The case covers a twelve-channel pipette head and slides 14 mm down to push off the tips. Origin: head's axis, at the cones' ends; mm.

- A ring, 22 across, pushes with up to 45 N on a flat at z 111.5.
- Two return springs, 7.5 outside and 6.6 inside, stand at x ±48 from z 87, 20.5 long fitted. Frame pegs inside them, 2 wide and 6 from front to back, end at z 90; stop the case on these after 14.3.
- On the axis passes a ring, 17.1 across. Two opposite sprung pawls on it, radius 9.55 and 1.6 wide, sit near z 95. Lowered and twisted, the case must engage them within 45°.
- Below, from z 25.5, a stripper rail carries on the outline along an arc of radius 1200. It has a pocket at each end, x ±61, 6.6 wide, with a ledge at z 22.7, and comes off for cleaning. The pockets are open below, for a 1 mm pin that frees the catch.
- Inside: barrels 12.5 across, up to z 54.5, on y ±5.5 and out to x ±49.5; a moving piston rail 19 deep, out to x ±58 and up to z 76.5; ends 120 × 17, or 117 on the centreline; a beam up to z 94.5.

Outside at most 140 × 40. Autoclaved at 121 °C. 6,000 yearly.

A deep, thin cover that is autoclaved and handled all day suits moulded PP: it is light and bears 121 °C. The wall is 1.6 mm, and 2.5 mm in the raised fields. The outside is 125.6 mm wide and 34.8 mm deep over two raised fields, and 0.8° of draft lets the long core out.

Bowed faces with a radius of 600 mm stiffen the long walls. The top has a flat seat for the pushing ring, and a 17.5 mm hole. Eight notches round the hole, 45° apart, mean that a twist soon brings two of them to the pawls.

Each spring bears on a boss under the roof. A 6 mm spigot centres it and reaches down to z 104.3, so it lands on the frame's peg after 14.3 mm and spares the spring.

A rib runs down each end wall and ends in a hook with a 0.6 mm barb, which snaps into the rail's pocket. Two small slides form the barbs; the rest leaves the mould straight. Beside each hook, the rib's underside meets the end wall's inner edge at z 27.06: at z 27.3 it would leave a step of 0.24 mm that locks the slide in. It rises outward with the seam's arc, as a level one would stand 0.04 mm into the rail.

CAD program (CadQuery, mm):

```python
"""Case."""

from math import radians, sqrt, tan
import cadquery as cq

DRAFT = 0.6
PLAY = 0.2
SLOPE = tan(radians(DRAFT))
STROKE = 16.5
RAIL_Z = 58
RAIL_H = 10
CHORD = 2.5
BEAM_Z = RAIL_Z + RAIL_H + STROKE
STRIP_Z = 20
BARB = 0.6
SKIRT_D = 17.1
PAWL_R = 9.55
PAWL_W = 1.6
NOTCHES = 8
CASE_X, CASE_Y, FACE_R, CASE_CORNER, CASE_WALL, CASE_DRAFT = 62.8, 16.5, 600, 5, 1.6, 0.8
CASE_TOP = 111.5
TOP_R = 700
SEAM_Z = 25.5
SEAM_R = 1200
SHIELD_H, SHIELD = 0.9, [(SEAM_Z - 1, 14), (66, 8.5), (CASE_TOP + 1, 6)]  # the raised field: height, half width
SPRING_X, SPRING_Z, SPRING_L, PEG_H = 48, BEAM_Z + CHORD, 20.5, 3
HOOK_X, HOOK_W, HOOK_Z = 60.7, 6, 22.5
EJECT, SLEEVE_GAP = 14.5, 0.5  # the pushing ring's travel, and its gap over the case at rest
CASE_TRAVEL = EJECT - SLEEVE_GAP + 0.3
SLEEVE_D = 22


def posts(places, d, start, end, taper=DRAFT):
    """Round posts or holes, d across at start, that narrow toward end."""
    return (
        cq.Workplane("XY", origin=(0, 0, start))
        .pushPoints(places)
        .circle(d / 2)
        .extrude(end - start, taper=taper)
    )


def blocks(places, size, start, end, taper=DRAFT):
    """Rectangular ribs or pockets, of that size at start, that narrow toward end."""
    return (
        cq.Workplane("XY", origin=(0, 0, start))
        .pushPoints(places)
        .rect(*size)
        .extrude(end - start, taper=taper)
    )


def pair(x, y=0):
    return [(-x, y), (x, y)]


def mirrored(half):
    return [*half, *[(-x, y) for x, y in reversed(half)]]


MIDDLE = [(0, 0)]


def case_plan(inset):
    """The head's outline: bowed faces and rounded ends."""
    x, crown = CASE_X - inset, CASE_Y - inset
    y = sqrt((FACE_R - inset) ** 2 - x**2) - (FACE_R - CASE_Y)
    return (
        cq.Sketch()
        .segment((x, -y), (x, y))
        .arc((x, y), (0, crown), (-x, y))
        .segment((-x, y), (-x, -y))
        .arc((-x, -y), (0, -crown), (x, -y))
        .assemble()
        .vertices()
        .fillet(CASE_CORNER - inset)
    )


def vault(centre, radius):
    """A wide arc across the head, to trim it to."""
    return cq.Workplane("XZ", origin=(0, 0, centre)).circle(radius).extrude(1.5 * CASE_Y, both=True)


def case_body(inset=0.0):
    return (
        cq.Workplane("XY", origin=(0, 0, SEAM_Z - 1))
        .placeSketch(case_plan(inset))
        .extrude(CASE_TOP, taper=CASE_DRAFT)
        .intersect(vault(CASE_TOP + PLAY - TOP_R, TOP_R - inset))
        .faces(">Z")
        .edges()
        .fillet(2.5 - inset)
    )


ceiling, seat, stop = CASE_TOP - CASE_WALL, SPRING_Z + SPRING_L, SPRING_Z + PEG_H + CASE_TRAVEL
body = case_body()

sections = []
for z, half in SHIELD:
    face = CASE_Y - tan(radians(CASE_DRAFT)) * (z - SEAM_Z)
    outline = mirrored([(half - 1, -face - 1.2), (half + 2.6, 0.7 - face), (half + 2.6, -CASE_Y / 2)])
    sections.append(cq.Wire.makePolygon([cq.Vector(x, y, z) for x, y in outline], close=True))
shield = (
    cq.Workplane(obj=cq.Solid.makeLoft(sections))
    .intersect(body.translate((0, -SHIELD_H, -0.1)))
    .mirror("XZ", union=True)
)

case = (
    body.union(shield)
    .cut(case_body(CASE_WALL))
    .intersect(vault(SEAM_Z + SEAM_R, SEAM_R))
    .cut(posts(MIDDLE, SLEEVE_D + 0.6, CASE_TOP + 1, CASE_TOP))  # flat seat for the pushing ring
    .union(posts(MIDDLE, SLEEVE_D + 1, ceiling + 0.5, ceiling - 0.8))
    .cut(posts(MIDDLE, SKIRT_D + 2 * PLAY, CASE_TOP, ceiling - 1, taper=0))
)
for k in range(NOTCHES // 2):  # for the coupling ring's pawls
    notch = blocks(MIDDLE, (PAWL_W + 0.6, 2 * (PAWL_R + PLAY)), CASE_TOP, ceiling - 1, taper=0)
    case = case.cut(notch.rotate((0, 0, 0), (0, 0, 1), 360 * (k + 0.5) / NOTCHES))
case = (
    case.union(posts(pair(SPRING_X), 8.5, seat + 1.5, seat))
    .union(posts(pair(SPRING_X), 6, seat, stop))
    .cut(posts(pair(SPRING_X), 3.8, stop, seat + 0.5))
)

# a rib down each end runs out as a hook; beside it, the rib's underside follows the seam, to let the slide out
rise = SLOPE * (ceiling - STRIP_Z)
rib = (
    cq.Workplane("XZ")
    .polyline([
        (HOOK_X - 1.1, STRIP_Z + 0.3), (HOOK_X - 0.6, STRIP_Z + 0.3), (HOOK_X + BARB, HOOK_Z - 0.4),
        (HOOK_X + BARB, HOOK_Z), (HOOK_X, HOOK_Z), (HOOK_X, SEAM_Z + 1.53), (HOOK_X + 1.2, SEAM_Z + 1.6),
        (HOOK_X - 0.2, seat + 0.3), (HOOK_X - 1.1 - rise, seat + 0.3),
    ])
    .close()
    .extrude(HOOK_W, both=True)
    .intersect(blocks(MIDDLE, (2 * CASE_X, HOOK_W + 2 * rise), ceiling, STRIP_Z))
)
case = case.union(rib).union(rib.rotate((0, 0, 0), (0, 0, 1), 180))

result = case
```
